This piece bolts a servo motor to its machine and holds the front bearing. Datum: the mounting face, with distances measured back from it.

- Machine: 60 mm square, four 4.5 mm holes on a 70 mm circle, pilot 50 h7 standing 3 forward.
- Housing: its face lies at 10, with a 55 mm bore to be centred in and sealed by an O-ring of 1 mm cord. Four M3 cap screws enter it from the front, 26.5 from the axis on each side and 16.5 off the middle. Their heads must lie below the mounting face.
- Bearing: 35 x 11, from 3.5 to 14.5, free to slide. A wave spring 34.5 across presses on its front in a gap of 1.5.
- Shaft seal: 25 x 4, flush with the pilot's front. The shaft is 15 mm thick there.
- Load: 245 N across the shaft, 17 in front of the face, which puts 327 N on the bearing. 3.82 N m of torque. Most of the motor's heat leaves here.
- 30,000 a year.

Bearing, pilot and spigot must share one axis, and heat has to cross the piece, so it is one aluminium die casting with those faces turned afterwards. The casting leaves 0.4 mm for the cutter.

The square ears are 5.5 mm thick. Behind them the body draws in at the corners, which makes room for the machine's screw heads. The bearing seat is 35.02 mm, so the outer ring slides under the spring. The spigot is 54.96 mm, 0.04 under its bore, with a groove that squeezes the O-ring by 20%.

Solid metal between seat and spigot would cast badly, so pockets leave two walls of about 3 mm (2.3 under the O-ring), joined by eight 2.2 mm ribs. These carry the bearing's 327 N outward. Notches 4.5 mm deep, open to the sides, sink the M3 heads: a 3 mm head ends 1.5 mm below the face.

CAD program (build123d, mm):

```python
"""Front flange."""

import math
from functools import cache
from build123d import *

FRAME = 60
HALF = FRAME / 2
EAR_T = 5.5
EAR_CHAMFER = 3
FLANGE_T = 10
FLAT_HALF = 20.6
HOLLOW_ROOT = 20
HOLLOW_R = 5.5
LOBE_R = 1.5
DRAFT = 1
CAST_STOCK = 0.4
CAST_FILLET = 0.7
LEAD_IN = 0.5
QUARTERS = (0, 90, 180, 270)
PILOT_D = 49.99
PILOT_H = 3
MOUNT_PCD = 70
MOUNT_HOLE_D = 4.5
SCREW_OUT = 26.5
SCREW_SIDE = 16.5
SCREW_HOLE_D = 3.4
FLANGE_NOTCH_W = 7
FLANGE_NOTCH_DEPTH = 4.5
FRONT_BORE_D = 55
SPIGOT_PLAY = 0.04
SPIGOT_L = 3.5
O_GROOVE_W = 1.3
O_GROOVE_DEPTH = 0.8
O_GROOVE_FROM = 1
FRONT_BEARING = (15, 35, 11, 21.4)  # 6202
FRONT_BEARING_AT = 3.5
FRONT_SEAT_D = FRONT_BEARING[1] + 0.02
SEAL_D = 25
SEAL_W = 4
THROAT_D = 20
SPRING_GAP = 1.5
FLANGE_POCKET = (20.5, 24.5)
FLANGE_POCKET_FLOOR = 2.5
FLANGE_RIBS = 8
RIB_T = 2.2
LOBE_CORE_D = 4


def turned(point, angle):
    c, s = math.cos(math.radians(angle)), math.sin(math.radians(angle))
    return (point[0] * c - point[1] * s, point[0] * s + point[1] * c)


def polar(radius, angle):
    return turned((radius, 0), angle)


def lean(height, angle=DRAFT):
    return height * math.tan(math.radians(angle))


BODY_SCREWS = [turned((SCREW_OUT, SCREW_SIDE), a) for a in QUARTERS]
COVER_SCREWS = [turned((SCREW_OUT, -SCREW_SIDE), a) for a in QUARTERS]
MOUNT_HOLES = [polar(MOUNT_PCD / 2, a + 45) for a in QUARTERS]


def shape(corners, plane=Plane.XY):
    """A sketch through the corners; a third number rounds that corner."""
    ring = list(zip(corners, [*corners[1:], corners[0]]))
    if sum(a[0] * b[1] - b[0] * a[1] for a, b in ring) < 0:
        corners = corners[::-1]
    with BuildSketch(plane) as sketch:
        Polygon(*[corner[:2] for corner in corners], align=None)
        for x, y, radius in (corner for corner in corners if len(corner) == 3):
            fillet(sketch.vertices().sort_by_distance((x, y, 0))[0], radius)
    return sketch.sketch


def section(corners):
    """Half a round piece's section, from (radius, z) corners."""
    return shape(corners, Plane.XZ)


def body_outline(z=0):
    """The square with hollow corners that the flange shares with the housing."""
    corner = [(HALF, FLAT_HALF, LOBE_R), (HOLLOW_ROOT, HOLLOW_ROOT, HOLLOW_R), (FLAT_HALF, HALF, LOBE_R)]
    return shape([(*turned(p, a), p[2]) for a in QUARTERS for p in corner], Plane.XY.offset(z))


def spigot(d, root, length, way):
    """A spigot's turned outline from its end to its shoulder, with the lead-in for the bore."""
    end = root + way * length
    return [(d / 2 - 0.3, end), (d / 2, end - way * LEAD_IN), (d / 2, root), (FRAME * 0.7, root)]


def o_groove(bore_d, root, way):
    """An O-ring groove: its root radius, and where it begins and ends along z."""
    return (bore_d / 2 - O_GROOVE_DEPTH, *sorted((root + way * O_GROOVE_FROM, root + way * (O_GROOVE_FROM + O_GROOVE_W))))


def groove_section(radius, z0, z1):
    return section([(radius, z0), (radius + 2, z0), (radius + 2, z1), (radius, z1)])


def cast_pockets(inner_r, outer_r, rib_angles, rib_t, top, depth, draft=2):
    """The pockets that radial ribs leave of a ring, below z = top."""
    with BuildPart() as pockets:
        with BuildSketch(Plane.XY.offset(top)):
            Circle(outer_r)
            Circle(inner_r, mode=Mode.SUBTRACT)
            for angle in rib_angles:
                with Locations(polar((inner_r + outer_r) / 2, angle)):
                    Rectangle(outer_r - inner_r + 2, rib_t, rotation=angle, mode=Mode.SUBTRACT)
            fillet(vertices(), 2 * CAST_FILLET)
        extrude(amount=depth, dir=(0, 0, -1), taper=draft)
        fillet(pockets.edges().group_by(Axis.Z)[0], CAST_FILLET)
    return pockets.part


FLANGE_END = FLANGE_T + SPIGOT_L
SPRING_AT = FRONT_BEARING_AT - SPRING_GAP
FLANGE_PILOT = spigot(PILOT_D, 0, PILOT_H, -1)
FLANGE_SEAL_BORE = [(SEAL_D / 2 + 0.3, -PILOT_H), (SEAL_D / 2, LEAD_IN - PILOT_H), (SEAL_D / 2, SEAL_W - PILOT_H), (THROAT_D / 2, SEAL_W - PILOT_H), (THROAT_D / 2, SPRING_AT)]
FLANGE_SPIGOT = spigot(FRONT_BORE_D - SPIGOT_PLAY, FLANGE_T, SPIGOT_L, 1)
FLANGE_BEARING_BORE = [(FRONT_SEAT_D / 2 + LEAD_IN, FLANGE_END), (FRONT_SEAT_D / 2, FLANGE_END - LEAD_IN), (FRONT_SEAT_D / 2, SPRING_AT), (THROAT_D / 2, SPRING_AT)]
FLANGE_GROOVE = o_groove(FRONT_BORE_D, FLANGE_T, 1)


@cache
def flange_casting():
    """The flange as die cast, parted at the back of its ears."""
    s, depth = CAST_STOCK, FLANGE_T + CAST_STOCK - FLANGE_POCKET_FLOOR
    front, back = -PILOT_H - s, FLANGE_END + s
    with BuildPart() as notch:
        with BuildSketch(Plane.XY.offset(FLANGE_NOTCH_DEPTH)), Locations((SCREW_OUT + 5, SCREW_SIDE)):
            SlotCenterToCenter(10, FLANGE_NOTCH_W - 0.4)
        extrude(amount=-FLANGE_NOTCH_DEPTH - s, taper=-2.5 * DRAFT)
        fillet(notch.edges().group_by(Axis.Z)[-1], 0.5)
    with BuildPart() as lobe_core:
        revolve(section([(0, 0), (LOBE_CORE_D / 2, 0), (LOBE_CORE_D / 2 - lean(depth, 3), -depth, 1), (0, -depth)]), Axis.Z)
    with BuildPart() as casting:
        with BuildSketch(Plane.XY.offset(EAR_T)):
            Rectangle(FRAME, FRAME)
            chamfer(vertices(), EAR_CHAMFER)
        extrude(amount=-EAR_T - s, taper=DRAFT)
        extrude(body_outline(EAR_T), amount=FLANGE_T + s - EAR_T, taper=DRAFT)
        # pilot and spigot
        pilot, inner = PILOT_D / 2 + s, FRONT_BORE_D / 2 + s
        revolve(section([
            (0, front), (pilot - 0.1, front), (pilot + 0.1, -s, CAST_FILLET), (inner + 1, -s), (inner + 1, FLANGE_T + s), (inner + 0.1, FLANGE_T + s, CAST_FILLET), (inner - 0.1, back), (0, back),
        ]), Axis.Z)
        # notches for the heads of the body screws
        with PolarLocations(0, len(QUARTERS)):
            add(notch.part, mode=Mode.SUBTRACT)
        # pockets between the ribs round the bearing boss, and in the lobes that have no screw
        add(cast_pockets(*FLANGE_POCKET, [360 * k / FLANGE_RIBS for k in range(FLANGE_RIBS)], RIB_T, back, back - FLANGE_POCKET_FLOOR), mode=Mode.SUBTRACT)
        with Locations(*[(x, y, FLANGE_T + s) for x, y in COVER_SCREWS]):
            add(lobe_core.part, mode=Mode.SUBTRACT)
        # cored bores
        seal, throat, seat = SEAL_D / 2 - s, THROAT_D / 2 - s, FRONT_SEAT_D / 2 - s
        shoulder, floor = SEAL_W - PILOT_H - s, SPRING_AT + s
        revolve(section([(0, front), (seal + 0.1, front), (seal - 0.1, shoulder, 0.8), (throat - 0.1, shoulder), (throat, floor), (seat - 0.25, floor, 0.8), (seat + 0.1, back), (0, back)]), Axis.Z, mode=Mode.SUBTRACT)
    return casting.part


far = FLANGE_PILOT[-1][0]
with BuildPart() as flange:
    add(flange_casting())
    revolve(section([*FLANGE_SEAL_BORE[::-1], *FLANGE_PILOT, (far, -2 * PILOT_H), (0, -2 * PILOT_H), (0, SPRING_AT)]), Axis.Z, mode=Mode.SUBTRACT)
    revolve(section([*FLANGE_BEARING_BORE[::-1], *FLANGE_SPIGOT, (far, 2 * FLANGE_T), (0, 2 * FLANGE_T), (0, SPRING_AT)]), Axis.Z, mode=Mode.SUBTRACT)
    revolve(groove_section(*FLANGE_GROOVE), Axis.Z, mode=Mode.SUBTRACT)
    with Locations(*MOUNT_HOLES):
        Hole(MOUNT_HOLE_D / 2)
    with Locations(*BODY_SCREWS):
        Hole(SCREW_HOLE_D / 2)

result = flange.part
```
